Behind a robot's turning column the cable bundle swings round from one side wall to the other, and at each wall a clamp must hold it out beyond the wall's rear edge. The datum is the clamp's M8 insert, projected onto the wall. Two M8 threads in the wall lie 112 and 156 mm from it along the wall, and 22 mm from the plane of the clamp's foot, on the side to which the clamp projects. The insert is 103 mm off the wall. The wall ends 20 to 35 mm past the nearer thread, so nothing supports the part under the clamp. Loads: 200 N in any direction when the column stops hard. 600 a year cover two on each robot.

Here the foot itself is a cantilever, since the wall ends long before the clamp. I make it one long strip with the upright at its free end, laser-cut from 6 mm S235 and bent once.

The foot reaches from 22 mm on one side of the clamp to 170 mm on the other, past both threads. The strip is 38 mm wide. The worst pull has a lever of √(112² + 103²) = 152 mm to the nearer screw, or 30 N m. On the 29 mm left beside the 9 mm hole that gives about 175 MPa, below the yield of 235 but not by much, so I would not go thinner.

The upright is 44 mm wide and 125 mm high, with the clamp on its inner face, above the foot. The bend's inside radius is 8 mm. Black powder coating finishes it.

CAD program (FreeCAD, mm):

```python
"""Tail bracket. The wall is the plane z = 0, and its threads lie toward +x and +y.
The origin is on the upright's outer face; the brief's datum, below the clamp's insert, is at (0, 6, 0)."""

import math
import FreeCAD as App
import Part
from FreeCAD import Vector

REAR, FAR = Vector(1, 0, 0), Vector(0, 1, 0)
BRACKET_T = 6
CLAMP_IN = 22
x0, x1, foot = -22, 170, 54
holes = [(112, 28), (156, 28)]
leg, width = 125, 44
hole_d = 9  # ISO 273 medium
bend = 8


def bend_arc(radius):
    """The quarter circle from the leg to the foot."""
    middle = start - radius * math.cos(math.radians(45))
    return Part.Arc(Vector(x0, start - radius, start), Vector(x0, middle, middle), Vector(x0, start, start - radius)).toShape()


def line(y0, z0, y1, z1):
    return Part.makeLine(Vector(x0, y0, z0), Vector(x0, y1, z1))


def fillet_at(shape, radius, points):
    """Round the edges that have their middles at the points."""
    edges = [e for e in shape.Edges if any(e.CenterOfMass.distanceToPoint(p) < 0.01 for p in points)]
    return shape.makeFillet(radius, edges)


half, start = width / 2, BRACKET_T + bend

profile = Part.Wire([
    line(0, leg, 0, start),
    bend_arc(start),
    line(start, 0, foot, 0),
    line(foot, 0, foot, BRACKET_T),
    line(foot, BRACKET_T, start, BRACKET_T),
    bend_arc(bend),
    line(BRACKET_T, start, BRACKET_T, leg),
    line(BRACKET_T, leg, 0, leg),
])
angle = Part.Face(profile).extrude(REAR * width)

# The foot runs on past the leg, clear of the bend
side = Part.makeBox(x1 - half, foot - start - 2, BRACKET_T, Vector(half, start + 2, 0))
angle = angle.fuse(side).removeSplitter()

middle = BRACKET_T / 2
angle = fillet_at(angle, 4, [Vector(x1, start + 2, middle)])
angle = fillet_at(angle, 8, [
    Vector(x1, foot, middle),
    Vector(x0, foot, middle),
    Vector(-half, middle, leg),
    Vector(half, middle, leg),
])

drills = [Part.makeCylinder(hole_d / 2, BRACKET_T + 2, Vector(x, y, -1)) for x, y in holes]
drills.append(Part.makeCylinder(hole_d / 2, BRACKET_T + 2, Vector(0, -1, leg - CLAMP_IN), FAR))

result = angle.cut(drills)
Part.show(result)
```
